- Wheel of a small toy car. It carries a soft tyre and turns round a fixed gear drum.
- Datum: wheel axis; z outward from a plane 4.4 mm outboard of the drum's back face.
- Axle: shoulder at z 5, then a 2.8 mm knurl; a 6 mm clip sits at z 9.4.
- Drum: 47.4 mm across, up to z 5.8. Inside 42.6 mm it is recessed to z 3.6, with a bush end at z 4.7.
- Tyre: bead 72.2 mm across, 13.4 mm wide, centred at z 6.4. Its side walls are 0.75 mm thick, the inboard one with six notches 1.4 mm wide.
- Cap: 44 mm across. Its dome's edge is at z 9.7, and a 0.9 mm skirt runs down from there to z 7.45. It rests at z 8.6 on three points 13 mm from the axis, with 1.7 x 5 mm screws.
- Loads: 65 N toward the axle at the tread, and 51 mN m of drive.
- Seen by the buyer; 200,000 a year.

The tyre must stay on without glue. The rim is 72.6 mm across inboard and tapers to 72.4 mm outboard, so it stretches the inboard bead by 0.4 mm and the outboard one by 0.2 mm. Twelve bars, 1 mm high and 11.8 mm long, fit between the tyre's side walls and hold it sideways. Six of them run on to the rim's edge and enter the notches, where they carry the drive: 51 mN m / 36.8 mm is only 1.4 N.

At the hub, a 2.76 mm bore presses on the knurl. The web beside the drum is 0.9 mm thick and clears the drum's end by 0.7 mm. Six ribs, from 1.9 mm wide at the hub to 0.9 mm, stiffen it, and holes of 10.6 mm between them save weight under the cap.

Outside the cap, six pairs of spokes, each about 4.5 mm wide and 1.4 mm thick, join the web to the band. It is moulded in ABS for a clean visible face. The mould's halves meet inside the windows, and the gate is hidden under the tyre.

CAD program (CadQuery, mm):

```python
"""Rim."""

import math
import cadquery as cq

THIN = 0.95  # how far the band's outboard end reaches in from RIM_R
DRAFT, FINE_DRAFT = 1, 0.6  # degrees
PILOT_D = 1.36
BOSS_D = 3.6
AXLE_END_D = 2.8
RIM_R, RIM_W, RIM_FLOOR = 36.3, 13, 6.5
RIM_HUB_FROM, RIM_HUB_TO, RIM_HUB_D, STUD_FROM = 5, 9.4, 7, 4.6
RIM_RIBS, RIM_RIB_W, RIM_RIB_TIP_W, RIM_RIB_TO, RIM_WINDOW_D, RIM_WINDOW_R = 6, 1.9, 0.9, 20.8, 10.6, 14.2  # under the cap
SPOKE_PAIRS, SPOKE_FROM, SPOKE_TO, SLOT_FROM = 6, 27, 34.9, 23.7
SLOT_W, SLOT_TOP_W, PAIR_W, PAIR_TOP_W = 4.6, 6, 13.6, 15.8
CAP_R = 22
CAP_EDGE = 9.7
CAP_SEAT = 8.6
STUDS = 3
STUD_R = 13
STUD_TURN = 38
TYRE_W = 13.4
TYRE_Z = 6.4
TYRE_SIDE = 0.75
TYRE_BARS, TYRE_KEYS, TYRE_BAR_W, TYRE_BAR_H = 12, 6, 1.3, 1  # the bars hold the tyre sideways, and the keys drive it


def slope(angle):
    return math.tan(math.radians(angle))


def peg(d, height, z=0, draft=DRAFT):
    """A round boss or hole from z, upward or downward, that narrows as it goes (widens, with a negative draft)."""
    way = cq.Vector(0, 0, math.copysign(1, height))
    return cq.Solid.makeCone(d / 2, d / 2 - abs(height) * slope(draft), abs(height), cq.Vector(0, 0, z), way)


def mirrored(points):
    """The points, and back through their mirror images across the first axis."""
    return [*points, *[(a, -b) for a, b in points[::-1]]]


def around(solid, radius, count, start=0):
    """Copies of the solid, moved out by the radius and turned evenly about the axle."""
    places = cq.Workplane("XY").polarArray(radius, start, 360, count)
    return places.eachpoint(lambda loc: solid.moved(loc), True)


TYRE_BAR_L = TYRE_W - 2 * TYRE_SIDE - 0.1
TYRE_BAR_Z = TYRE_Z - TYRE_BAR_L / 2
RIM_BACK = [(0, RIM_FLOOR), (CAP_R + 1.2, RIM_FLOOR), (CAP_R + 1.3, CAP_EDGE - 0.8), (SPOKE_FROM, CAP_EDGE - 0.3),
            (RIM_R - 1.05, RIM_W - 2.1), (RIM_R - 0.9, 0)]
RIM_FACE = [(RIM_R, 0), (RIM_R, TYRE_BAR_Z), (RIM_R - 0.12, RIM_W - 0.3), (RIM_R - 0.4, RIM_W), (RIM_R - THIN, RIM_W), (RIM_R - 1.2, RIM_W - 0.7),
            (SPOKE_FROM, CAP_EDGE + 1.1), (CAP_R + 0.35, CAP_EDGE), (CAP_R + 0.25, RIM_FLOOR + 0.9), (0, RIM_FLOOR + 0.9)]

# windows between the pairs of spokes
pair = (
    cq.Workplane("XY")
    .polyline(mirrored([(SPOKE_FROM - 2, PAIR_W / 2 - 0.1), (SPOKE_TO + 1, PAIR_TOP_W / 2)]))
    .close()
    .extrude(RIM_W)
)
windows = (
    cq.Workplane("XY")
    .circle(SPOKE_TO + 0.5)
    .circle(SPOKE_FROM)
    .extrude(RIM_W)
    .cut(around(pair.val(), 0, SPOKE_PAIRS))
    .edges("|Z")
    .filter(lambda e: math.hypot(e.Center().x, e.Center().y) < SPOKE_FROM + 1)
    .fillet(1.8)
)

# slots within the pairs: two round ends, joined by their tangents
slot_x, slot_r, top_r = SLOT_FROM + SLOT_W / 2, SLOT_W / 2, SLOT_TOP_W / 2
cos_t = (slot_r - top_r) / (SPOKE_TO - slot_x)
sin_t = math.sqrt(1 - cos_t**2)
slot = (
    cq.Workplane("XY")
    .moveTo(slot_x + slot_r * cos_t, -slot_r * sin_t)
    .lineTo(SPOKE_TO + top_r * cos_t, -top_r * sin_t)
    .threePointArc((SPOKE_TO + top_r, 0), (SPOKE_TO + top_r * cos_t, top_r * sin_t))
    .lineTo(slot_x + slot_r * cos_t, slot_r * sin_t)
    .threePointArc((slot_x - slot_r, 0), (slot_x + slot_r * cos_t, -slot_r * sin_t))
    .close()
    .extrude(RIM_W)
)
openings = windows.union(around(slot.val(), 0, SPOKE_PAIRS)).intersect(
    cq.Workplane(obj=peg(2 * SPOKE_TO, -RIM_W, RIM_W, -1.5))
)

hub = RIM_HUB_D / 2 - 0.3
rib_plan = (
    cq.Workplane("XY")
    .polyline(mirrored([(hub, RIM_RIB_W / 2), (RIM_RIB_TO, RIM_RIB_TIP_W / 2)]))
    .close()
    .extrude(RIM_W)
)
rib = (
    cq.Workplane("XZ")
    .polyline([(hub, RIM_HUB_FROM + 0.1), (hub + 1, RIM_HUB_FROM + 0.1), (hub + 2, STUD_FROM + 0.1), (STUD_R, STUD_FROM + 0.1), (RIM_RIB_TO, RIM_FLOOR - 0.8),
               (RIM_RIB_TO, RIM_FLOOR + 1.4), (STUD_R + 2, CAP_SEAT - 0.1), (STUD_R - 4.5, CAP_SEAT - 0.1), (hub, RIM_HUB_TO - 0.1)])
    .close()
    .extrude(RIM_RIB_W, both=True)
    .intersect(rib_plan)
)

less = TYRE_BAR_L * slope(FINE_DRAFT)
bar = (
    cq.Workplane("XY", origin=(0, 0, TYRE_BAR_Z))
    .rect(TYRE_BAR_H + 0.4, TYRE_BAR_W)
    .workplane(offset=TYRE_BAR_L)
    .rect(TYRE_BAR_H + 0.4 - 2 * less, TYRE_BAR_W - 2 * less)
    .loft(ruled=True)
)
key = cq.Workplane("XY").rect(TYRE_BAR_H + 0.4, TYRE_BAR_W).extrude(TYRE_BAR_Z)

rim = (
    cq.Workplane("XZ")
    .polyline(RIM_BACK + RIM_FACE)
    .close()
    .revolve(360, (0, 0, 0), (0, 1, 0))
    .cut(openings)
    .union(around(bar.val(), RIM_R + TYRE_BAR_H / 2 - 0.2, TYRE_BARS))  # the tyre's walls straddle these
    .union(around(key.val(), RIM_R + TYRE_BAR_H / 2 - 0.2, TYRE_KEYS))
    .union(cq.Workplane(obj=peg(RIM_HUB_D, RIM_HUB_TO - RIM_FLOOR, RIM_FLOOR)))
    .union(cq.Workplane(obj=peg(RIM_HUB_D, RIM_HUB_FROM - RIM_FLOOR, RIM_FLOOR)))
    .union(around(peg(BOSS_D + 0.2, CAP_SEAT - RIM_FLOOR, RIM_FLOOR), STUD_R, STUDS, STUD_TURN))
    .union(around(peg(BOSS_D + 0.2, STUD_FROM - RIM_FLOOR, RIM_FLOOR), STUD_R, STUDS, STUD_TURN))
    .union(around(rib.solids().val(), 0, RIM_RIBS, STUD_TURN))
)

pilots = cq.Workplane("XY").polarArray(STUD_R, STUD_TURN, 360, STUDS).circle(PILOT_D / 2).extrude(RIM_W)
# saves weight between the ribs
rib_windows = (
    cq.Workplane("XY")
    .polarArray(RIM_WINDOW_R, STUD_TURN + 180 / RIM_RIBS, 360, RIM_RIBS)
    .circle(RIM_WINDOW_D / 2)
    .extrude(RIM_W)
)
axle_hole = cq.Workplane("XY").circle(AXLE_END_D / 2 - 0.02).extrude(RIM_W)
lead_in = cq.Workplane(obj=peg(AXLE_END_D - 0.1 + 0.2, 0.2, RIM_HUB_FROM, 30))

rim = rim.cut(pilots).cut(rib_windows).cut(axle_hole).cut(lead_in)

result = rim
```
